Outer shell of one leg of a surveying instrument's carrying handle. It closes the open side of the leg's inner shell.

- Datum: the joint plane, at the foot's underside, 32.5 mm behind the foot's front.
- In the joint plane the inner shell's edge has three joined outlines. Foot: 63.5 mm long, 18.5 mm high. Tower: from 5 to about 74 mm high, about 40 mm deep, leaning back by about 30 mm. Snout: its front face 25 mm ahead of the datum, from 15 to 53 mm high.
- A sensor looks out of the snout's front. Its opening, centred 34.5 mm high, needs 1.7 mm outside the joint and is 30.5 mm tall.
- The foot should reach about to the instrument's side, 29 mm out.
- An antenna, 11.4 mm thick, stands 15 mm out and 35 mm ahead.
- The inner shell carries the lifting load. The cap takes knocks.
- Outdoors, -20 to +50 °C. 3,000 a year.

The cap is a shell that takes knocks, so it is moulded in glass-filled nylon with 2 mm walls. It is bonded along the whole joint, which needs no screws and lets the closed section resist twisting.

Its outline at the joint follows the inner shell's foot, tower and snout. At the tower's top the inner shell's edge rises to 73.9 mm toward the rear, so the cap's sloping top crosses the joint plane 74.3 mm high, just clear of it. A slope that crossed at 72.8 mm would leave that edge up to 1.1 mm proud, with only about 1 mm of its 2 mm width bonded. From the joint every wall narrows outward, so the part leaves a plain two-part mould without slides.

The foot runs 28.5 mm out and tapers at its front and rear, which takes it past the antenna. The tower's outer face leans inward toward the top. The snout goes only 5.5 mm out, enough to frame the sensor, and a notch in its front edge completes the opening.

Outer edges of tower and snout are rounded by 1.2 mm for the hand. Inside, walls meet in a 1 mm radius, half the wall, so that a knock doesn't start a crack there. The foot's front and rear walls also bend inward by about 35°, 7 mm out from the joint. A sharp corner there would invite the same crack, so the bend is rounded over 2 mm, to a radius of about 2.5 mm. The program draws it in short flats, within 0.02 mm of the curve.

CAD program (build123d, mm):

```python
"""Tower cap. The brief's datum lies at x = 62, y = 0, z = 281; +x points outward from the joint, -y to the front and +z up."""

import math
from build123d import *

X, Y, Z = Vector(1, 0, 0), Vector(0, 1, 0), Vector(0, 0, 1)
THIN = 2  # wall


def rise(run, angle):
    return run * math.tan(math.radians(angle))


def corners(u, v, centre=(0, 0)):
    return [(centre[0] + a * u, centre[1] + b * v) for a, b in ((-1, -1), (1, -1), (1, 1), (-1, 1))]


def oblong(w, h, r, centre=(0, 0)):
    return [(*p, r) for p in corners(w / 2, h / 2, centre)]


def eased(points, least):
    """An outline whose corners have that radius at least."""
    return [(u, v, max(r, least)) for u, v, r in points]


def outline(points, inset=0):
    """A closed wire through corners (u, v, radius), with every side moved in by inset."""
    spots = [Vector(u, v) for u, v, _ in points]
    sense = math.copysign(1, sum(a.cross(b).Z for a, b in zip(spots, spots[1:] + spots[:1])))
    arcs = []
    for k, (spot, (_, _, r)) in enumerate(zip(spots, points)):
        into, onward = (spot - spots[k - 1]).normalized(), (spots[(k + 1) % len(spots)] - spot).normalized()
        turn = math.atan2(into.cross(onward).Z, into.dot(onward))
        left = Z.cross(into + onward).normalized()
        spot += left * (sense * inset / math.cos(turn / 2))
        r = r and max(r - inset * math.copysign(1, turn * sense), 0.3)
        back = r * math.tan(abs(turn) / 2)
        arcs.append((spot - into * back, spot + left * math.copysign(r / math.cos(turn / 2) - r, turn), spot + onward * back, r))
    edges = []
    for (start, middle, end, r), following in zip(arcs, arcs[1:] + arcs[:1]):
        if r:
            edges.append(Edge.make_three_point_arc(start, middle, end))
        edges.append(Edge.make_line(end, following[0]))
    return Wire(edges)


def tapered(points, plane, *stations, way=None):
    """An outline drawn on a plane and pulled through stations (distance, inset): an extrusion with draft."""
    way = way or plane.z_dir
    return Solid.make_loft([Pos(way * far) * (plane * outline(points, inset)) for far, inset in stations], ruled=True)


def drafted(points, plane, start, end, angle, inset=0, way=None):
    return tapered(points, plane, (start, inset), (end, inset + rise(abs(end - start), angle)), way=way)


def along_x(points, start, end, angle=0, inset=0):
    return drafted(points, Plane.YZ, start, end, angle, inset)


def along_y(points, start, end, angle=0, inset=0):
    return drafted(points, Plane.XZ, start, end, angle, inset, way=Y)


def brick(x, y, z):
    low, high = Vector(min(x), min(y), min(z)), Vector(max(x), max(y), max(z))
    return Solid.make_box(*(high - low), Plane(low))


def beyond(plane):
    return plane * brick((-400, 400), (-400, 400), (0, 400))


def cut(*tools):
    add(list(tools), mode=Mode.SUBTRACT)


def soften(part, seam, radius):
    """Rounds every sharp edge that doesn't lie in the seam."""
    with BuildPart() as soft:
        add(part)
        sharp = []
        for edge in soft.edges():
            a, b = [face.normal_at(edge @ 0.5) for face in soft.faces() if edge in face.edges()][:2]
            if a.get_angle(b) > 8 and abs(seam.to_local_coords(edge @ 0.5).Z) > 0.01:
                sharp.append(edge)
        fillet(sharp, radius)
    return soft.part


def coved(room, rim, radius):
    """The room in a shell, rounded wherever the shell would have a sharp inside corner. The plane of the rim looks into the shell."""
    with BuildPart() as hollow:
        add(room)
        sides = {}
        for face in hollow.faces():
            for edge in face.edges():
                sides.setdefault(edge, []).append((face.normal_at(edge @ 0.5), edge % 0.5))
        sharp = [edge for edge, pair in sides.items() if pair[0][0].cross(pair[-1][0]).dot(pair[0][1]) > 0.3]
        fillet([edge for edge in sharp if max(rim.to_local_coords(edge @ end).Z for end in (0, 1)) > 0], radius)
    return hollow.part


def sided(shape, side):
    return shape if side > 0 else shape.mirror(Plane.YZ)


FOOT_LOW = 281
HANDLE_FOOT = [(-32.5, FOOT_LOW, 2), (31, FOOT_LOW, 2), (28, 295, 3), (14, 299.5, 3), (-20, 299.5, 3), (-29, 293, 3)]
TOWER_SEAM = 62
TOWER_TOP = 355
TOWER = [(-28, 286, 3), (13.5, 286, 3), (42.5, TOWER_TOP + 0.3, 3), (3, TOWER_TOP - 3, 4)]
SNOUT_Y, FINDER_X, FINDER_Z, FINDER, FINDER_WINDOW = -25, 55.5, 315.5, (24, 38), (16, 30)
SNOUT = [(SNOUT_Y, 296, 1.5), (8, 296, 2), (14, 349, 2), (2, 347.5, 4), (SNOUT_Y, 334, 1.5)]
FOOT_END = [(-16, FOOT_LOW + 0.9, 2), (16, FOOT_LOW + 0.9, 2), (15, 291, 3), (9, 294, 3), (-11, 294, 3), (-15, 290.5, 3)]
FOOT_SHOULDER, FOOT_END_X = 8, 90.5
TOWER_OUTSIDE = [(-30, 270, 0), (-30, 367, 0), (-76.5, 350, 3), (-86, 290, 0), (-86, 270, 0)]  # at the joint its top clears the inner shell's edge


def on_seam(points, seam):
    return [(y, (z - seam.origin.Z) / seam.y_dir.Z, r) for y, z, r in points]


def from_seam(points, seam, way, length, angle, wall):
    """A side outline pulled away from a seam; with a wall, the room inside, which starts ahead of the seam."""
    lead = 2 * bool(wall)
    points = eased(points, 1.6 * wall + rise(length, angle)) if wall else points
    return drafted(on_seam(points, seam), seam, -way * lead, way * length, angle, wall - rise(lead, angle), way=X)


def upright_seam(x):
    return Plane((x, 0, 0), x_dir=Y, z_dir=X)


def foot_bend(shoulder, end):
    """Rows that round the bend in the foot's room, from 1 before its shoulder to 1 after, in flats within 0.02 of the curve."""
    (x, points, inset), (far, last, least) = shoulder, end
    rows = []
    for step in (-1, -0.5, 0, 0.5, 1):
        part = (step + 1) ** 2 / 4 / (far - x)  # of the way to the end's outline
        between = [(u + (p - u) * part, v + (q - v) * part, r) for (u, v, r), (p, q, _) in zip(points, last)]
        rows.append((x + step, between, inset + rise(min(step, 0), 2) + (least - inset) * part))
    return rows


def foot_outside(seam, side, wall):
    """A foot of the handle, which narrows from its seam outward; with a wall, the room inside."""
    start = abs(seam.origin.X) - 6
    rows = [(start, HANDLE_FOOT, wall - rise(6, 2)), (start + 6 + FOOT_SHOULDER - wall / 2, HANDLE_FOOT, wall + rise(FOOT_SHOULDER, 2))]
    rows += [(FOOT_END_X - wall, FOOT_END, wall)] if wall else [(FOOT_END_X - 0.7, FOOT_END, 0), (FOOT_END_X, FOOT_END, 1.6)]
    if wall:
        rows[1:2] = foot_bend(*rows[1:])
    foot = Solid.make_loft([Plane.YZ.offset(side * x) * outline(eased(points, 1.8 * wall), inset) for x, points, inset in rows], ruled=True)
    return foot if wall else foot - beyond(seam if side < 0 else -seam)


def tower_cap_bodies(wall):
    seam = upright_seam(TOWER_SEAM)
    tower = from_seam(TOWER, seam, 1, 30, 4, wall) & sided(along_y(eased(TOWER_OUTSIDE, 1.8 * wall), -50, 50, 0, wall), -1)
    return [foot_outside(seam, 1, wall), tower, from_seam(SNOUT, seam, 1, FINDER_X + FINDER[0] / 2 - TOWER_SEAM - wall, 1, wall)]


def finder_opening(side):
    """The inner shell (-1) and this cap (1) each have a notch of it."""
    notch = oblong(5, FINDER_WINDOW[1] + 0.5, 0, (SNOUT_Y + 1.2, FINDER_Z))
    return along_x(notch, FINDER_X + side * (FINDER_WINDOW[0] / 2 + 0.2), TOWER_SEAM - side, -3.2)


with BuildPart() as cap:
    foot, *upper = tower_cap_bodies(0)
    add([foot, *(soften(body, upright_seam(TOWER_SEAM), 1.2) for body in upper)])
    toe, *rooms = tower_cap_bodies(THIN)
    cut(coved(toe, upright_seam(FOOT_END_X - 2 * THIN), THIN / 2), *(coved(room, upright_seam(TOWER_SEAM), THIN / 2) for room in rooms), finder_opening(1))

result = cap.part
```
